- A suspension arm's tail moves up and down round this upright guide, which also ties the spring's upper cap down to the frame.
- Datum: top of the base plate, 5 thick, with a 6.6 hole on the axis.
- Hollow rubber buffers, 25 long and made to grip a 10 mm rod, end the travel. One stands on the base plate, the other hangs directly under the cap.
- At rest, the face that meets the upper buffer is 80 above the base plate. It must rise 12.5 before touching.
- The cap is 12.5 high over the upper end and has a 6.6 hole.
- Pull: 175 N from the spring at full travel, and up to 650 N more through the upper buffer in a shock.
- Indoors, with occasional wet cleaning; 400 needed each year.

Length comes from the stack: 80 to the moving face, 12.5 of free travel and 25 of buffer make 117.5 mm. The buffers fix the diameter at 10 mm.

I cut it from bright 303 stainless bar, which already has the diameter and finish that the rubber needs and doesn't rust where the buffers grip. The lathe only faces, chamfers, drills and taps it.

Both ends have an M6 thread 15 mm deep in a 19 mm hole, so one screw through the base plate and one through the cap make the post a tie. The worst pull is 825 N. On the roughly 50 mm² left round an M6 thread in a 10 mm bar that is about 16 MPa.

The ends are alike, so the post can't be fitted upside down. Chamfers of 0.5 mm lead the buffers on.

The part in build123d (millimetres):

```python
"""Spring post. Passes through the rocker's tail, and ties the spring's cap to the base plate."""

from build123d import *

LENGTH = 700
PITCH = {3: 0.5, 4: 0.7, 5: 0.8, 6: 1, 8: 1.25}
BASE_Z = 25
BASE_T = 5
BASE_TOP = BASE_Z + BASE_T
CASTER_H = 100
BUFFER_H = 25
BUMP_GAP = 12.5
SEAT_FOOT = 3
SEAT_FLANGE = 3
SEAT_SPIGOT = 4
SPRING_Z = CASTER_H + SEAT_FOOT + SEAT_FLANGE
SPRING_POST_D, SPRING_POST_TOP, SPRING_POST_THREAD, SPRING_POST_DRILL = 10, SPRING_Z + SEAT_SPIGOT + BUMP_GAP + BUFFER_H, 15, 19
BLIND_THREAD, BLIND_DRILL = 13, 17  # defaults, not used here: the post's M6 holes are threaded 15 and drilled 19 deep
STANDING = (Align.CENTER, Align.CENTER, Align.MIN)


def holes(plane, points, d, depth=LENGTH):
    with Locations(plane), Locations(*points):
        Hole(d / 2, depth)


def blind_threads(plane, points, d, thread=BLIND_THREAD, drilled=BLIND_DRILL):
    holes(plane, points, d, thread)
    holes(plane, points, d - PITCH[d], drilled)


length = SPRING_POST_TOP - BASE_TOP
with BuildPart() as post:
    Cylinder(SPRING_POST_D / 2, length, align=STANDING)
    chamfer(post.edges().filter_by(GeomType.CIRCLE), 0.5)
    for z in (0, length):
        blind_threads(Plane.XY.offset(z), [(0, 0)], 6, SPRING_POST_THREAD, SPRING_POST_DRILL)

result = post.part
```
